- Closes the pelvic belt of a leg prosthesis across the wearer's front.
- One end passes through a 25 mm buckle, whose prong is about 2.2 mm thick. The other end buttons over a stud on the socket.
- Stud: 4.2 mm neck, 6.4 mm ball head, 5.6 mm from the neck's foot to the ball's middle.
- For the wearer drawn, prong and stud are 114 mm apart along the strap. The distance must adjust by at least 200 mm, from either end.
- Pull 150 N, with sharp tugs at each step. It is buttoned and unbuttoned daily by stiff fingers.
- Sweat; visible on the leg, so it should look like a finished belt.
- Yearly need: 200.

The buckle fixes the width at 25 mm. I take 3 mm leather, cut flat by laser: beside a 4.5 mm hole, 150 N on 61 mm² is 2.4 MPa.

All holes are 4.5 mm, in two rows at 28 mm pitch, eight for the prong and four for the stud. The distance between prong and stud then runs from 58 to 338 mm, a range of 280 mm, and includes the 114 mm asked for.

The stud's 6.4 mm head will not pass a 4.5 mm hole. Each stud hole therefore has a slit, 0.8 mm wide, reaching 6 mm from the hole's centre toward the buckle. The leather opens over the head and closes round the neck. The pull bears on the hole's other side, so it does not open the slit.

The strap is 381 mm long, and both ends taper to 10 mm for threading. Grooves 0.3 mm deep and 3 mm inside each edge sink the stitches in the outer face, to spare them under the buckle's frame. The back is drawn without grooves, and there the stitches would rub on the buckle's bar: cut the same two grooves in the back before sewing.

CAD program (CadQuery, mm):

```python
"""Front strap."""

import math
import cadquery as cq

STRAP_W = 25
STRAP_T = 3
STRAP_BENDS = [(-193, 0, -13, 45, 69), (-119, 0, -1, 44, 46), (62, 0, -2, 73, 34), (118, 0, -8, 43, 100)]
STRAP_TAIL, STRAP_TIP, STRAP_POINT, STRAP_POINT_W = -184, 197, 8, 10
STRAP_HOLE_D, HOLE_PITCH, STUD_U, PRONG_U = 4.5, 28, 124, 10
STUD_HOLES, STUD_SLIT = [STUD_U + k * HOLE_PITCH for k in range(-1, 3)], (6, 0.8)  # the slits that pass the stud's head
STRAP_HOLES = STUD_HOLES + [PRONG_U + k * HOLE_PITCH for k in range(-6, 2)]
SEAM_IN, SEAM_W, SEAM_DEPTH = 3, 0.6, 0.3  # the grooves that the stitches lie in


def steps(a, b, most):
    n = max(math.ceil(abs(b - a) / most), 1)
    return [a + (b - a) * k / n for k in range(n + 1)]


def sewn(faces):
    return cq.Solid.makeSolid(cq.Shell.makeShell(faces))


def polar(centre, angle, along, aside=0.0):
    c, s = math.cos(math.radians(angle)), math.sin(math.radians(angle))
    return centre[0] + along * c - aside * s, centre[1] + along * s + aside * c


def swept(bends, u, v):
    """For each bend that a point of the flat strap has entered: the bend, its direction, and the angle passed."""
    for bend in bends:
        way = cq.Vector(*polar((0, 0), bend[2], 1))
        passed = cq.Vector(u - bend[0], v - bend[1], 0).dot(way) / bend[4]
        yield bend, way, min(max(passed, 0), math.radians(bend[3]))
        if passed < math.radians(bend[3]):
            return


def folded(bends, u, v, w):
    """Where the point u, v of a flat strap, w above its inner face, lies once it is bent."""
    point = cq.Vector(u, v, w)
    for bend, way, angle in reversed(list(swept(bends, u, v))):
        centre = cq.Vector(bend[0], bend[1], -bend[4])
        arm = point - way * (angle * bend[4]) - centre
        along, up = arm.dot(way), arm.z
        c, s = math.cos(angle), math.sin(angle)
        point = centre + arm + way * (along * (c - 1) + up * s) + cq.Vector(0, 0, up * (c - 1) - along * s)
    return point


def on_strap(bends, u, v, w):
    here = folded(bends, u, v, w)
    return cq.Location(cq.Plane(here, folded(bends, u + 0.01, v, w) - here, folded(bends, u, v, w + 1) - here))


def across(row, t):
    """The point t of the way across a row."""
    u0, v0, u1, v1 = row
    return u0 + (u1 - u0) * t, v0 + (v1 - v0) * t


def strap(bends, w, thickness, *runs):
    """A layer of leather or felt through runs of rows."""
    def spline(points):
        return cq.Edge.makeSpline(points, parameters=list(range(7)))

    def cut_across(row):
        under, over = ([folded(bends, *across(row, t / 6), h) for t in range(7)] for h in (w, w + thickness))
        wire = cq.Wire.assembleEdges([
            spline(under),
            cq.Edge.makeLine(under[-1], over[-1]),
            spline(over[::-1]),
            cq.Edge.makeLine(over[0], under[0]),
        ])
        return wire, cq.Face.makeRuledSurface(spline(under), spline(over))

    cuts = [[cut_across(row) for row in run] for run in runs]
    # only the long walls of each loft: flat faces are its end caps
    faces = [
        face
        for run in cuts
        for face in cq.Solid.makeLoft([wire for wire, _ in run]).Faces()
        if face.geomType() != "PLANE"
    ]
    return sewn(faces + [cuts[0][0][1], cuts[-1][-1][1]])


def seam(bends, w, line):
    """The groove of a seam along a line of spots, in the face at height w."""
    ways = [math.degrees(math.atan2(b[1] - a[1], b[0] - a[0])) for a, b in zip(line[:1] + line, line[1:] + line[-1:])]
    return strap(bends, w - SEAM_DEPTH, 2 * SEAM_DEPTH, [(*polar(spot, way, 0, -SEAM_W / 2), *polar(spot, way, 0, SEAM_W / 2)) for spot, way in zip(line, ways)])


def edge_seams(rows):
    """The two lines that run just inside a strap's edges."""
    shares = [SEAM_IN / math.dist(row[:2], row[2:]) for row in rows]
    return [[across(row, abs(side - share)) for row, share in zip(rows, shares)] for side in (0, 1)]


STRAP_TAPER = (STRAP_W, (STRAP_W + STRAP_POINT_W) / 2, STRAP_POINT_W)
STRAP_RUNS = [[(u, -w / 2, u, w / 2) for u, w in run] for run in (
    list(zip(steps(STRAP_TAIL, STRAP_TAIL + STRAP_POINT, STRAP_POINT / 2), STRAP_TAPER[::-1])),
    [(u, STRAP_W) for u in steps(STRAP_TAIL + STRAP_POINT, STRAP_TIP - STRAP_POINT, 7)],
    list(zip(steps(STRAP_TIP - STRAP_POINT, STRAP_TIP, STRAP_POINT / 2), STRAP_TAPER)))]
STRAP_SEAMS = edge_seams(STRAP_RUNS[1])

holes = (
    cq.Workplane()
    .pushPoints([on_strap(STRAP_BENDS, u, 0, 0) for u in STRAP_HOLES])
    .cylinder(10, STRAP_HOLE_D / 2, combine=False)
)
slits = (
    cq.Workplane()
    .pushPoints([on_strap(STRAP_BENDS, u - STUD_SLIT[0] / 2, 0, 0) for u in STUD_HOLES])
    .box(*STUD_SLIT, 10, combine=False)
)

front = cq.Workplane(obj=strap(STRAP_BENDS, 0, STRAP_T, *STRAP_RUNS)).cut(holes).cut(slits)
for line in STRAP_SEAMS:
    front = front.cut(cq.Workplane(obj=seam(STRAP_BENDS, STRAP_T, line)))

result = front
```
